The robot's box needs a removable closure on its left and right sides, 40 a year, one design for both. It keeps hands and wiping fluid out and carries no load beyond knocks. The box holds 230 V gear, so the closure must be bonded to the earthed frame through its screws.

Datum: middle of the side, level with the underside of the floor sheet. The frame's outer face is flat. 4.2 mm tapping screws enter it at ±183 along, 36, 206 and 376 mm up, and at ±60 along, 18 and 422 mm up.

The deck's underside is 432 mm up. The floor sheet has a flange in the same plane, from 0 to 26 mm. Below 0 the wheel mounts stand proud.

The back sheet lies at +193. The front sheet lies at −193 and folds round the corner with an inner radius of 1 mm; its flange laps over this part as far as −173 and leaves 1.4 mm to the frame. The three screws at −183 pass through both, with their heads on the flange.

The front sheet's flange decides the thickness: only 1.4 mm is free beneath it, so I take 1 mm DC01, which leaves 0.4 mm for paint and an uneven frame. A flat laser-cut sheet is enough, because the ten screws hold it to the frame along all four edges.

It is 382 mm long, 2 mm short of the front and back sheets at each end, and so clears the 1 mm radius inside the front fold. It is 422 mm high, from 10 mm above the datum up to the deck. That overlaps the floor's flange by 16 mm and stays off the wheel mounts.

The holes are 5 mm for 4.2 mm screws, to take up the errors of a welded frame. The pattern is symmetric, so the same sheet fits left and right. Powder coat protects it from disinfectant. The coat also insulates, so the outer face is masked, 10 mm across, round the four holes at ±60: there the 8 mm screw heads, which may sit 0.4 mm off centre, bear on bare steel and bond the sheet to the earthed frame. Once they are tight, a dab of paint round each head covers the steel still bare.

The model, in build123d:

```python
"""Side panel. It lies in XY with +Z outside; its lower edge is on the x axis, 10 mm above the datum. Heights named _Z are from the ground, where the datum is at 152."""

from build123d import *

SIDES = (-1, 1)
SCREW_HOLE = 5
TUBE = 20
FRAME = 386
HALF = FRAME / 2
RAIL = HALF - TUBE / 2  # centre line of the outer rails
FRAME_Z = 132
UPRIGHT_L = 412
FLOOR_Z = FRAME_Z + TUBE
TOP_RAIL_Z = FLOOR_Z + UPRIGHT_L
DECK_Z = TOP_RAIL_Z + TUBE
MID_Z = FLOOR_Z + UPRIGHT_L / 2
SIDE_SCREWS = (-170, 0, 170)  # from the middle of an upright
EDGE_SCREW_Y, LOW_SCREW_Z = 60, 170
SKIN_T = 1
PANEL_Z = 162
PANEL_H = DECK_Z - PANEL_Z
SIDE_L = FRAME - 4
EDGE_SCREWS = [(s * EDGE_SCREW_Y, z) for z in (LOW_SCREW_Z, TOP_RAIL_Z + TUBE / 2) for s in SIDES]
UPRIGHT_SCREW_ZS = [MID_Z + z for z in SIDE_SCREWS]


def holes(points, d):
    """Round holes, as a sketch."""
    with BuildSketch() as sketch:
        with Locations(*points):
            Circle(d / 2)
    return sketch.sketch


screws = [*EDGE_SCREWS, *((s * RAIL, z) for s in SIDES for z in UPRIGHT_SCREW_ZS)]
with BuildPart() as panel:
    with BuildSketch():
        with Locations((0, PANEL_H / 2)):
            RectangleRounded(SIDE_L, PANEL_H, 1)
        add(holes([(y, z - PANEL_Z) for y, z in screws], SCREW_HOLE), mode=Mode.SUBTRACT)
    extrude(amount=SKIN_T)

result = panel.part
```
